A motor shaft of 8 mm with a 3 x 3 parallel key drives a gear's cam through this part and a sliding cross piece, at 2,000 rpm and with up to 0.8 N m. Forward from the face where the cross piece bears, the stack on this part is the cross piece and the cam, both with 15.6 mm bores, up to 9.5 mm, then a 15 x 22 x 0.5 washer, and a plain snap ring, 1.2 mm thick and 14.4 mm inside, must hold it all with slight end play; rearward, the cross piece has two opposite tongues 3.985 mm wide and 2.8 mm long, between 9.5 and 12 mm radius. The shaft may stand 0.2 mm off the cam's axis, the parts run in grease, and 3,000 a year are required.

The sleeve is 15 mm across to suit the washer, which leaves 0.3 mm a side in the 15.6 mm bores and covers the 0.2 mm offset. A 25 mm flange, 3 mm thick, takes the tongues in two slots that are open outward. The slots are 4 mm wide, for 0.015 mm of play, and their floor at 8.2 mm radius stays 0.8 mm clear of the tongues even after a 0.3 mm shift.

The hub is turned and reamed in one chucking from heat-treated 42CrMo4 bar, so bore and sleeve share an axis. The slots are milled and ground, since their play shows as backlash. The keyway runs right through for the broach, to 9.4 mm over the bore.

The snap ring's groove is 1.3 mm wide and 14.4 mm across. With the ring pushed against its front wall, 0.15 mm of end play remains over the washer. At the keyway's corners 1.6 mm of wall is left under the groove.

The part in build123d (millimetres):

```python
"""Hub. The keyway points to +x, the two slots to +y and -y. Forward is +z, from the rear end at z = 0; the cross piece bears on the flange at z = 3."""

from build123d import *

UNIT_LENGTH = 29.5
EDGE, FINE_EDGE = 0.4, 0.2
HEAD_H = 3
FLEX_LENGTH = 23.8
WAVE_H = 6
WAVE_SET_BACK = 0.3
HUB_D, HUB_LENGTH, HUB_BORE, KEY_W, KEY_TOP = 15, 18.5, 8, 3, 5.4
FLANGE_D, FLANGE_H, SLOT_W, SLOT_FLOOR = 25, 3, 4, 8.2
SNAP_END_PLAY = 0.15
CAM_SHOULDER_H = 0.5
CAM_H = WAVE_H + CAM_SHOULDER_H
WASHER_H = 0.5
SNAP_H = 1.2
GROOVE_D = 14.4
GROOVE_W = 1.3
RIM_Z = HEAD_H
WAVE_Z = RIM_Z + FLEX_LENGTH - WAVE_SET_BACK - WAVE_H
CAM_Z = WAVE_Z - CAM_SHOULDER_H
HUB_Z = RIM_Z + UNIT_LENGTH - HUB_LENGTH
WASHER_Z = CAM_Z + CAM_H
SNAP_Z = WASHER_Z + WASHER_H + SNAP_END_PLAY
GROOVE_Z = SNAP_Z + SNAP_H - GROOVE_W - HUB_Z


def section(points):
    """Half section for a revolve about z, from (radius, height) corners."""
    with BuildSketch(Plane.XZ) as sketch:
        Polygon(*points, align=None)
    return sketch.sketch


bore, sleeve, flange, groove = HUB_BORE / 2, HUB_D / 2, FLANGE_D / 2, GROOVE_D / 2
with BuildPart() as part:
    revolve(section([(bore + FINE_EDGE, 0), (flange - FINE_EDGE, 0), (flange, FINE_EDGE), (flange, FLANGE_H), (sleeve, FLANGE_H),
                     (sleeve, GROOVE_Z), (groove, GROOVE_Z), (groove, GROOVE_Z + GROOVE_W), (sleeve, GROOVE_Z + GROOVE_W),
                     (sleeve, HUB_LENGTH - EDGE), (sleeve - EDGE, HUB_LENGTH), (bore + EDGE, HUB_LENGTH), (bore, HUB_LENGTH - EDGE), (bore, FINE_EDGE)]), Axis.Z)
    with BuildSketch():
        Rectangle(KEY_TOP, KEY_W, align=(Align.MIN, Align.CENTER))
        with PolarLocations(SLOT_FLOOR, 2, 90):
            Rectangle(flange, SLOT_W, align=(Align.MIN, Align.CENTER))
    extrude(amount=HUB_LENGTH, mode=Mode.SUBTRACT)

result = part.part
```
